- Joins the two dry aluminium tubes of an underwater motor, and carries the rotor's rear bearing and a brake.
- Datum: the end face of the stator's tube; z runs to the rear.
- Stator's tube: 136 mm outside, 124 mm bore, widened to 126 mm over its last 10 mm. Four radial M5 screws at z −6.
- Rear cover: 136 mm outside, 128 mm bore, widened to 130 mm over its first 10 mm. Four radial M5 screws, 6 mm from its edge.
- Bearing 6204 (20 × 47 × 14 mm), z 5 to 19, entering from the stator's side. It locates the shaft, which a wave washer at the front bearing presses to the rear.
- Brake face at z 23: three M5 screws on a 90 mm circle, 8 N m.
- Leads of 5 and 2 mm and a bundle of thin ones pass through; two M4 earth screws.
- Air gap of the motor: 0.6 mm.
- Water outside at 3 bar. 120 a year.

The air gap of 0.6 mm rules this part: the bearing must run true to the stator's tube. The shield is therefore turned, with the front spigot and the bearing seat cut in one chucking. Aluminium 6061 matches both tubes, and anodising protects it. Anodising also insulates, so the threads of the two earth screws and a spot 10 mm across round each are masked and stay bare: the toothed washer under each lug must bite metal. The threads of the eight radial screws are masked too, as these screws, on toothed washers that cut the tubes' anodising, carry the earth on to both tubes.

A band 4 mm wide and 136 mm across lies between the tubes' ends. On each side a spigot 19 mm long enters a bore. Its inner half carries an O-ring of 3 mm cord, which groove and bore squeeze to 2.35 mm, or by 22%. Its outer half fills the widened mouth and takes the radial screws. They thus stay on the wet side, and the O-ring never scrapes over their holes.

The bearing slides in against a lip with a 38 mm bore, which locates the shaft. In front of it the part is hollowed to 98 mm to save weight; about 2 mm of metal remains under the points of the blind screw holes. Three holes of 6.5, 5 and 4 mm let the leads through.

The model, in build123d:

```python
"""Bearing shield. Here z 0 is the motor's front flange face; the brief's datum, the end of the stator's tube, lies at z 132."""

import math
from collections import namedtuple
from functools import cache
from build123d import *

RIVET_NUT_HEAD = 7
FLANGE_T = 10
POD_D, STATOR_D, SHIELD_D, SPIGOT_L, SPIGOT_PLAY = 136, 128, 124, 19, 0.06
MOUTH, MOUTH_L = 2, 10  # each bore is wider at its screw holes, so that the O-ring passes them unharmed
SHIELD_AT = 132
SHIELD_BAND = 4
POD_SCREW_IN = 6
BRAKE_PCD = 90
BRAKE_ANGLES = (15, 135, 255)
LEAD_HOLE, EARTH_HOLE, SENSOR_HOLE = (38.5, -38.5), (-53, -14), (-13, -53.5)
POD_EARTH_R, POD_EARTH_ANGLES = 56.5, (225, 165)  # one screw for the cable's earth core, one for the stator's
BRAKE_AT = SHIELD_AT + SHIELD_BAND + SPIGOT_L
PITCH = {3: 0.5, 4: 0.7, 5: 0.8, 6: 1, 8: 1.25, 10: 1.5, 12: 1.75, 16: 1.5, 20: 1.5, 25: 1.5, 32: 1.5}
BEARINGS = {6004: (20, 42, 12), 6204: (20, 47, 14), 6205: (25, 52, 15), 6206: (30, 62, 16)}
SEAT = {number: d + (-0.02 if number == 6206 else 0.02) for number, (_, d, _) in BEARINGS.items()}  # the 6204 of this part has H7, as it slides in on its shaft
EDGE = 0.5  # lead-in on every turned edge
DOWN = (0, 0, -1)
ON_BASE = (Align.CENTER, Align.CENTER, Align.MIN)
Drilled = namedtuple("Drilled", "at along d depth kind")  # kind: clear, reamed, sunk (for a rivet nut), tapped (through) or blind (tapped)
Turned = namedtuple("Turned", "outside bore grooves bore_grooves", defaults=((), (), ()))  # each a list of (diameter, from, to)


def polar(r, angle):
    return r * math.cos(math.radians(angle)), r * math.sin(math.radians(angle))


def ring_of(pcd, count, first=0):
    return [polar(pcd / 2, first + 360 * k / count) for k in range(count)]


def box_of(u0, u1, v0, v1):
    return [(u0, v0), (u1, v0), (u1, v1), (u0, v1)]


def steps(start, *runs):
    """Diameters along z, each given with the place where it ends."""
    return [(d, a, b) for (d, b), a in zip(runs, (start, *(end for _, end in runs)))]


def flank(runs, way):
    """Radius and z of the corners of an outside (way 1) or a bore (way -1), every proud edge chamfered; a low step is one taper."""
    points = []
    for k, (d, a, b) in enumerate(runs):
        rise = [max(way * (d - runs[j][0]) / 2, 0) if 0 <= j < len(runs) else EDGE for j in (k - 1, k + 1)]
        cut = [0 if not d else step if step <= 2.1 * EDGE else EDGE for step in rise]
        points += [(d / 2 - way * cut[0], a), (d / 2, a + cut[0]), (d / 2, b - cut[1]), (d / 2 - way * cut[1], b)]
    return list(dict.fromkeys((round(r, 4), round(z, 4)) for r, z in points))


def half_section(turned):
    start, end = turned.outside[0][1], turned.outside[-1][2]
    with BuildSketch(Plane.XZ) as section:
        Polygon(*flank(turned.outside, 1), *flank(turned.bore or [(0, start, end)], -1)[::-1], align=None)
        for d, a, b in turned.grooves:
            Polygon(*box_of(d / 2, max(turned.outside)[0], a, b), align=None, mode=Mode.SUBTRACT)
        for d, a, b in turned.bore_grooves:
            Polygon(*box_of(0, d / 2, a, b), align=None, mode=Mode.SUBTRACT)
    return section.sketch


def drill(holes):
    """Sinks holes into the part being built; a blind thread has three pitches of core hole and the drill's point under it."""
    for hole in holes:
        with Locations(Plane(hole.at, z_dir=hole.along)):
            Cylinder(hole.d / 2, hole.depth, align=ON_BASE, mode=Mode.SUBTRACT)
            if hole.kind == "sunk":
                Cone(RIVET_NUT_HEAD / 2, 0, RIVET_NUT_HEAD / 2, align=ON_BASE, mode=Mode.SUBTRACT)
            if hole.kind == "blind":
                core, deep = (hole.d - PITCH[hole.d]) / 2, hole.depth + 3 * PITCH[hole.d]
                Cylinder(core, deep, align=ON_BASE, mode=Mode.SUBTRACT)
                with Locations((0, 0, deep)):
                    Cone(core, 0, 0.6 * core, align=ON_BASE, mode=Mode.SUBTRACT)


O_RING_DEPTH, O_RING_W = 2.35, 4  # groove for a cord of 3
FLANGE_BACK = FLANGE_T + SPIGOT_L
REAR_BEARING_AT = BRAKE_AT - 4 - BEARINGS[6204][2]
COVER_AT = SHIELD_AT + SHIELD_BAND
O_RINGS = ((STATOR_D, FLANGE_BACK - 5), (SHIELD_D, SHIELD_AT - SPIGOT_L + 5), (STATOR_D, BRAKE_AT - 5))  # bore, place
O_RING_GROOVES = [(d - 2 * O_RING_DEPTH, z - O_RING_W / 2, z + O_RING_W / 2) for d, z in O_RINGS]
POD_SCREWS = (FLANGE_T + POD_SCREW_IN, SHIELD_AT - POD_SCREW_IN, COVER_AT + POD_SCREW_IN)
BRAKE_SCREWS = [polar(BRAKE_PCD / 2, a) for a in BRAKE_ANGLES]
POD_EARTHS = [polar(POD_EARTH_R, a) for a in POD_EARTH_ANGLES]


def radial(d, z, size, depth, kind):
    """Four holes that enter a diameter d at z, on the wet side of an O-ring."""
    return [Drilled((x, y, z), (-2 * x / d, -2 * y / d, 0), size, depth, kind) for x, y in ring_of(d, 4)]


def collar(bore):
    """The part of a spigot that fills a bore's mouth."""
    return bore + MOUTH - 0.1


COLLAR_L = MOUTH_L - 0.5
BEARING_SHIELD = Turned(
    steps(SHIELD_AT - SPIGOT_L, (SHIELD_D - SPIGOT_PLAY, SHIELD_AT - COLLAR_L), (collar(SHIELD_D), SHIELD_AT), (POD_D, COVER_AT),
          (collar(STATOR_D), COVER_AT + COLLAR_L), (STATOR_D - SPIGOT_PLAY, BRAKE_AT)),
    steps(SHIELD_AT - SPIGOT_L, (98, REAR_BEARING_AT), (SEAT[6204], BRAKE_AT - 4), (38, BRAKE_AT)), O_RING_GROOVES[1:])
BEARING_SHIELD_HOLES = [
    *radial(collar(SHIELD_D), POD_SCREWS[1], 5, 8, "blind"), *radial(collar(STATOR_D), POD_SCREWS[2], 5, 10, "blind"),
    *(Drilled((*p, BRAKE_AT), DOWN, 5, 11.5, "blind") for p in BRAKE_SCREWS),
    *(Drilled((*p, BRAKE_AT), DOWN, 4, 5.8, "blind") for p in POD_EARTHS),
    *(Drilled((*p, BRAKE_AT), DOWN, d, 2 * SPIGOT_L + SHIELD_BAND, "clear") for p, d in ((LEAD_HOLE, 6.5), (EARTH_HOLE, 4), (SENSOR_HOLE, 5)))]


@cache
def make_bearing_shield():
    with BuildPart() as shield:
        revolve(half_section(BEARING_SHIELD), Axis.Z)
        drill(BEARING_SHIELD_HOLES)
    return shield.part


result = make_bearing_shield()
```
